Requirements for the runner under each leg of a 5 kg delivery drone:
- It passes through a tee at the leg's foot: bore 16.4, 64 long, with two M3 bolts straight across, 22 to either side of the middle. The tee hangs 2 mm above flat ground.
- Bought rubber caps for 16 mm tube go on the ends, 24 across and 4 thick at the end. Only they touch the ground.
- The drone's centre of mass is up to 425 above the ground, when it carries no cargo. It must stand safely on a 10 degree slope, nose up or down.
- Worst case: a nose-first touch at 3 g, which puts 74 N upward on one cap.
- Grass, gravel and rain; low mass and low price.
- Two for each aircraft, 100 a year.

Caps and tee ask for a 16 mm tube, and the nose-first touch settles the wall. The cap meets the ground up to 160 beyond the tee, so 74 × 160 = 11.8 N m. With a 1 mm wall the section modulus is 166 mm³ and the stress 71 MPa, which phenolic laminate tube can take. A 0.5 wall would see about 129 MPa, too much.

I saw it to 386. With the caps that puts the feet some 190 ahead of and behind the middle, so it tips at about 24 degrees, well beyond the slope.

The two 3.4 holes go straight through, inside the tee, where its sleeve shares the bending. They run crosswise, near the neutral line for loads from the ground.

A hard flat landing is no worse: after 2 mm of bending the tee itself touches down and relieves the ends.

The model, in build123d:

```python
"""Skid tube."""

from build123d import *

M3_HOLE = 3.4
SKID_D = 16
SKID_L = 386
TUBE_WALL = 1
SKID_BOLT_Y = 22
ON = (Align.CENTER, Align.CENTER, Align.MIN)
SIDES = (-1, 1)


def tube(d, wall, length, holes):
    """holes: (x, turn from +y about the tube, diameter, through both walls)."""
    with BuildPart() as part:
        with BuildSketch(Plane.YZ):
            Circle(d / 2)
            Circle(d / 2 - wall, mode=Mode.SUBTRACT)
        extrude(amount=length)
        for x, turn, hole, through in holes:
            with Locations(Location((x, 0, 0), (turn - 90, 0, 0))):
                Cylinder(hole / 2, 2 * d, align=Align.CENTER if through else ON, mode=Mode.SUBTRACT)
    return part.part


SKID_TUBE = (SKID_D, TUBE_WALL, SKID_L, [(SKID_L / 2 + s * SKID_BOLT_Y, 0, M3_HOLE, True) for s in SIDES])

result = tube(*SKID_TUBE)
```
